A 75 g battery is strapped onto the flat roof of a small quadcopter and must neither slide nor rest on metal when it is thrown about at 6 g, a force of 4.5 N. This part lies between them. The roof is 22 to 31 mm wide, and screw heads 3.8 mm across and 2 mm high stand on it at (±9.1, -21.7) and (±8.1, 41.2) mm from the frame's centre, with y to the tail. The pack lies over the heads. No further fastener may stand up under the pack, every gram counts, and the surface may be damp. Plan for 500 a year.

Grip and height decide this part. Rubber sheet 2.5 mm thick stands 0.5 mm above the screw heads, so the pack rests on rubber alone. An adhesive back holds it to the roof without fasteners.

The outline is about 60 x 30 mm. It follows the roof and ends short of the screws at both ends. Seven windows take out weight.

Crossed grooves at 45° each way, 0.3 mm wide and deep at 1.2 mm pitch, break the top into small blocks. These give the battery edges to hold on to in every direction, and let damp escape from under it. A laser engraves the grooves and cuts the outline in one setting, so no cutting die is needed.

The part in CadQuery (millimetres):

```python
"""Battery pad."""

import cadquery as cq

HEAD_H = 2.0
PAD_T = HEAD_H + 0.5  # made higher than the screw heads, so that the battery lies on rubber only
PAD_OUTLINE = [(0, -20.2, 2.6), (14.6, -11.8, 4.7), (12.8, -1.3, 30), (15.4, 13.3, 8.5), (11.8, 20.1, 1.7), (7, 20.1, 2.2), (7, 24.5, 2.1),
               (9.6, 24.5, 0.5), (10.9, 26.6, 1.7), (10.9, 36, 1.3), (5, 40, 0.9), (0, 36.7, 1.7)]
PAD_CENTRE_WINDOW = [(0, 13.9, 0.9), (3.5, 18.5, 1.7), (0, 30, 1)]
PAD_SIDE_WINDOWS = [
    [(2.8, -15.6, 1.1), (8.8, -11.3, 0.9), (2.8, -1.5, 0.9)],
    [(8.3, -3.3, 0.9), (9.6, 7.7, 17), (11.2, 13.1, 1.7), (7.7, 17.3, 1.3), (2.9, 10.9, 2.6), (2.9, 2, 2.6)],
    [(6.8, 24.2, 0.9), (6.8, 37.4, 1.3), (2.3, 34, 1.7), (2.3, 30.3, 1.7)],
]
GRIP_ANGLES = (45, -45)  # crossed grooves that keep the battery from sliding
GRIP_PITCH, GRIP_COUNT, GRIP_W, GRIP_DEPTH = 1.2, 64, 0.3, 0.3
GRIP_FIELD = GRIP_COUNT * GRIP_PITCH


def whole(half):
    """All corners of an outline that is symmetric about the y axis."""
    return half + [(-x, y, r) for x, y, r in reversed(half) if x]


def rounded(corners):
    """The face inside a list of corners, each rounded to its radius."""
    points = [corner[:2] for corner in corners]
    sketch = cq.Sketch().polygon(points + points[:1])
    for x, y, radius in corners:
        sketch = sketch.reset().vertices(cq.selectors.NearestToPointSelector((x, y, 0))).fillet(radius)
    return sketch.reset()


def windows(centre, side):
    """Windows on the centre line, and pairs of windows beside it."""
    middle = cq.Workplane("XY").placeSketch(*[rounded(whole(half)) for half in centre]).extrude(PAD_T, both=True)
    beside = cq.Workplane("XY").placeSketch(*[rounded(corners) for corners in side]).extrude(PAD_T, both=True)
    return middle.union(beside).union(beside.mirror("YZ"))


pad = (
    cq.Workplane("XY")
    .placeSketch(rounded(whole(PAD_OUTLINE)))
    .extrude(PAD_T)
    .cut(windows([PAD_CENTRE_WINDOW], PAD_SIDE_WINDOWS))
)

grooves = (
    cq.Workplane("XY", origin=(0, 0, PAD_T))
    .rarray(1, GRIP_PITCH, 1, GRIP_COUNT)
    .box(GRIP_FIELD, GRIP_W, 2 * GRIP_DEPTH)
)
for angle in GRIP_ANGLES:
    pad = pad.cut(grooves.rotate((0, 0, 0), (0, 0, 1), angle))

result = pad
```
